- Connects a circuit board to a copper foil under a robot's removable crown, in place of a wire.
- Datum: midway between two holes on the rear face of an upright board; up and forward, in mm.
- Board: 1.2 thick, top edge 6 above the datum; plated holes of 1.0, side by side at 2.54 pitch.
- Foil: underside 13.9 above the datum; contact area from 9.7 to 15.7 forward.
- The crown comes down from above, slides 0.6 backwards and then goes straight down for the last 3.8. Its height may vary by 0.5 either way.
- Contact force: about 0.6 N, kept up for years and through repeated removal.
- It carries only a touch signal and is soldered.
- 5,000 a year, indoors.

The contact must spring, conduct and take solder, which points to phosphor bronze. I blank it from 0.25 mm strip, form it and tin it.

A foot slit into two pins, each 0.66 mm wide, goes through the board's holes, and two pins keep the spring from twisting. From there a 3.2 mm wide blade runs 7 mm up the board, just past the top edge. It bends 65° forward over the edge and ends in a rounded crest. The foil slides over that curve and meets no sharp end.

The crest lies 12.7 mm in front of the blade. At 0.6 N the knee sees 7.6 N·mm; with a section modulus of 0.033 mm³ that is about 230 MPa, moderate for spring-hard bronze. The shape drawn is the pressed one. The knee is formed 7° straighter, which gives about 1.5 mm of travel, so half a millimetre of height error never opens the contact.

The part in CadQuery (millimetres):

```python
"""Touch spring. Its pins stand at the origin and point along +z, forward into the board; its upright runs up along +x.
The board's rear face, and with it the brief's datum, lies at z = SPRING_T."""

import math
import cadquery as cq

HEIGHT = 92
WALL = 2
FOIL_T = 0.1
SPRING_W, SPRING_T, SPRING_R, SPRING_TIP = 3.2, 0.25, 1.5, 1.5
SPRING_KNEE, SPRING_CREST = 65, 50  # the two bends of its arm
PIN_W, PIN_L, PIN_R, PIN_SLOT = 0.66, 1.6, 0.5, 1.5  # its foot is slit into two pins, which are soldered through the board
PIN_PITCH = 2.54
MAIN_H = 38
MAIN_Z = 63
MAIN_TOUCH = (20.2, 13)
CEILING_Z = HEIGHT - WALL
SPRING_UPRIGHT = MAIN_H / 2 - MAIN_TOUCH[1] + 1  # from the pins to the knee, which clears the board's edge
SPRING_REACH = CEILING_Z - FOIL_T - MAIN_Z - MAIN_TOUCH[1]
SPRING_ARM = (SPRING_REACH - SPRING_UPRIGHT - SPRING_R - SPRING_T) / math.cos(math.radians(SPRING_KNEE))


def on_bend(centre, radius, heading):
    """The point of a bend at which the strip runs at the angle heading."""
    a = math.radians(heading)
    return centre[0] + radius * math.sin(a), centre[1] - radius * math.cos(a)


crest = SPRING_KNEE + SPRING_CREST
outer = SPRING_R + SPRING_T
pin_top = SPRING_T + PIN_R + PIN_L
heel = (PIN_R, SPRING_T + PIN_R)  # the centres of the three bends
bend = (SPRING_UPRIGHT, SPRING_T + SPRING_R)
bow = (
    bend[0] + SPRING_ARM * math.cos(math.radians(SPRING_KNEE)),
    bend[1] + SPRING_ARM * math.sin(math.radians(SPRING_KNEE)),
)

spring = (
    cq.Workplane("XZ")
    .moveTo(-SPRING_T, pin_top)
    .lineTo(-SPRING_T, SPRING_T + PIN_R)
    .threePointArc(on_bend(heel, PIN_R + SPRING_T, -45), (PIN_R, 0))
    .lineTo(SPRING_UPRIGHT, 0)
    .threePointArc(on_bend(bend, outer, SPRING_KNEE / 2), on_bend(bend, outer, SPRING_KNEE))
    .lineTo(*on_bend(bow, outer, SPRING_KNEE))
    .threePointArc(on_bend(bow, outer, SPRING_KNEE + SPRING_CREST / 2), on_bend(bow, outer, crest))
    .polarLine(SPRING_TIP, crest)
    .polarLine(SPRING_T, crest + 90)
    .lineTo(*on_bend(bow, SPRING_R, crest))
    .threePointArc(on_bend(bow, SPRING_R, SPRING_KNEE + SPRING_CREST / 2), on_bend(bow, SPRING_R, SPRING_KNEE))
    .lineTo(*on_bend(bend, SPRING_R, SPRING_KNEE))
    .threePointArc(on_bend(bend, SPRING_R, SPRING_KNEE / 2), (SPRING_UPRIGHT, SPRING_T))
    .lineTo(PIN_R, SPRING_T)
    .threePointArc(on_bend(heel, PIN_R, -45), (0, SPRING_T + PIN_R))
    .lineTo(0, pin_top)
    .close()
    .extrude(SPRING_W / 2, both=True)
)

# the slot between the pins runs out past their bend
slot = (
    cq.Workplane("XY")
    .box(2 * PIN_SLOT, PIN_PITCH - PIN_W, pin_top, centered=(True, True, False))
    .edges("|Z")
    .fillet(0.2)
)

result = spring.cut(slot)
```
